Our vacuum pump discharges through a 16 mm hole in a flat on its body, and the customer's backing hose ends in KF16 (ISO 2861). This part joins the two.

Take the hole's axis and the flat as datums. The flat is 48 mm wide and reaches 21.5 mm above and below the axis. It carries an O-ring groove, 19 to 23.4 mm across, which needs a smooth face against it, and four M3 threads, 7 mm deep, on a 36 mm circle at 45°. From 22 mm above the axis upward, the pump's casing bulges 5.5 mm out past the flat. The part may reach 39 mm from the flat.

Inside are air, nitrogen, helium or argon at up to 700 Pa, outside one atmosphere. The hose clamp is opened and closed by hand throughout the pump's life, and must go on without touching casing or screws. We build 600 pumps a year, with one of these on each.

The hose end is fixed by the standard: a rim 30 mm across and 3 mm thick, a 15° back for the clamp, and a recess 17.2 mm across and 2.5 mm deep for the centring ring. The clamp bears on that rim at every hose change, so I use 304 stainless, which wears less easily than aluminium. All faces are round, so it is turned, then drilled.

The bore is 16 mm, the same as the port, and the tube wall is 2 mm. The foot is 42 mm across, which fits the 43 mm high flat, and 4 mm thick.

M3 cap heads are 5.5 mm across. On the 36 mm circle their inner edges lie 15.25 mm from the axis, just outside the rim's 15 mm, so screws and key go straight in past it.

At 26 mm overall, the clamp's cone starts 21.7 mm from the flat. That leaves 14.7 mm behind it to the 3 mm high screw heads, and 16 mm to the casing's bulge.

The model, in FreeCAD:

```python
"""Exhaust stub."""

import math
import FreeCAD as App
import Part
from FreeCAD import Vector

EDGE = 0.5  # usual chamfer
CLEAR = {2.5: 2.9, 3: 3.4, 4: 4.5, 5: 5.5}
KF_D, KF_RIM, KF_RECESS, KF_DEEP, KF_TAPER, KF_TUBE, PORT_D = 30, 3, 17.2, 2.5, 15, 20, 16
STUB_L = 26
STUB_FOOT_D = 42
STUB_FOOT_T = 4
STUB_PCD = 36


def bolt_circle(pcd, count=4, start=45):
    turns = [math.radians(start + 360 * i / count) for i in range(count)]
    return [(pcd / 2 * math.cos(a), pcd / 2 * math.sin(a)) for a in turns]


STUB_AT = bolt_circle(STUB_PCD)


def turned(corners):
    """The revolve of corners (diameter, z, chamfer if any)."""
    at = [Vector(c[0] / 2, 0, c[1]) for c in corners]
    points = []
    for i, c in enumerate(corners):
        if len(c) == 3:
            for neighbour in (at[i - 1], at[(i + 1) % len(at)]):
                along = neighbour - at[i]
                points.append(at[i] + along * (c[2] / along.Length))
        else:
            points.append(at[i])
    half = Part.Face(Part.makePolygon(points + points[:1]))
    return half.revolve(Vector(0, 0, 0), Vector(0, 0, 1), 360)


KF_BACK = STUB_L - KF_RIM - (KF_D - KF_TUBE) / 2 * math.tan(math.radians(KF_TAPER))
STUB_OUT = [(STUB_FOOT_D, 0, EDGE), (STUB_FOOT_D, STUB_FOOT_T, EDGE), (KF_TUBE, STUB_FOOT_T), (KF_TUBE, KF_BACK), (KF_D, STUB_L - KF_RIM), (KF_D, STUB_L, 0.2)]
STUB_IN = [(PORT_D, 0), (PORT_D, STUB_L - KF_DEEP), (KF_RECESS, STUB_L - KF_DEEP), (KF_RECESS, STUB_L, 0.2)]

stub = turned(STUB_OUT + STUB_IN[::-1])
holes = [Part.makeCylinder(CLEAR[3] / 2, STUB_FOOT_T, Vector(x, y, 0)) for x, y in STUB_AT]
stub = stub.cut(holes)

result = stub
Part.show(result)
```
